A rotating shaft leaves plant air for high vacuum through a magnetic-fluid seal. Two of these rings, one on each side of a 6 mm thick ring magnet (85 x 94.8 mm), lead its flux to the shaft and hold the fluid there. The shaft's magnetic surface is 79.9 mm in diameter and turns at up to 25 rpm; the fixed housing's bore is 95 mm, and air must not pass between ring and housing either. There is 12 mm of axial room for each ring. Together the two must hold 1 bar with at least twofold reserve, without touching the shaft. We need 300 rings a year.

The ring has to carry flux and resist rust, which makes it 430, a magnetic stainless steel. Its bore is 80.1 mm, a gap of 0.1 mm to the shaft.

A plain bore would spread the flux. Seven grooves, 1.1 mm wide and 1 mm deep, leave eight teeth only 0.3 mm wide, and each gathers enough field to hold its own ring of fluid. That makes the ring 10.1 mm thick. Sixteen teeth in the pair should hold about 3 bar, an estimate that a pressure test must confirm.

So narrow a gap needs true running. The ring is turned from tube with teeth, bore and rim in one chucking. The rim is 94.96 mm, so in its housing it can sit at most 0.02 mm off centre, a fifth of the gap.

A groove round the middle of the rim takes an O-ring of 2 mm cord and squeezes it by a quarter, which closes the path outside.

The part in FreeCAD (millimetres):

```python
"""Outer pole. Its teeth stand close to the shaft, and each holds a ring of magnetic fluid."""

import FreeCAD as App
import Part
from FreeCAD import Vector

FIT = 0.04  # clearance in the housing's bore, taken off the ring's rim
POLE_TEETH, POLE_LAND, POLE_GROOVE, POLE_DEPTH = 8, 0.3, 1.1, 1  # narrow teeth gather the flux: the sixteen of a stage hold about 3 bar
POLE_T = POLE_TEETH * POLE_LAND + (POLE_TEETH - 1) * POLE_GROOVE
POLE_CORD = 2
POLE_GAP = {"Outer": 0.1, "Middle": 0.1, "Inner": 0.15}
B71815 = (75, 95, 10)
B71908 = (40, 62, 12)
B71903 = (17, 30, 7)
STAGES = {"Outer": (B71815, -12, 79.9), "Middle": (B71908, -26, 44.9), "Inner": (B71903, -51, 17)}


def shaft_groove(d, z):
    """A groove round a diameter, which squeezes an O-ring by a quarter."""
    base, width = Vector(0, 0, z - 0.7 * POLE_CORD), 1.4 * POLE_CORD
    floor = Part.makeCylinder((d - 1.5 * POLE_CORD) / 2, width, base)
    return Part.makeCylinder((d + 1) / 2, width, base).cut(floor)


def pole_grooves():
    return [POLE_LAND + k * (POLE_LAND + POLE_GROOVE) for k in range(POLE_TEETH - 1)]


stage = "Outer"

bearing, _, running = STAGES[stage]
bore, outside = running + 2 * POLE_GAP[stage], bearing[1] - FIT

pole = Part.makeCylinder(outside / 2, POLE_T)
pole = pole.makeChamfer(0.3, [e for e in pole.Edges if isinstance(e.Curve, Part.Circle)])
pole = pole.cut(Part.makeCylinder(bore / 2, POLE_T + 2, Vector(0, 0, -1)))
for z in pole_grooves():
    pole = pole.cut(Part.makeCylinder(bore / 2 + POLE_DEPTH, POLE_GROOVE, Vector(0, 0, z)))
pole = pole.cut(shaft_groove(bearing[1], POLE_T / 2))

result = pole
Part.show(result)
```
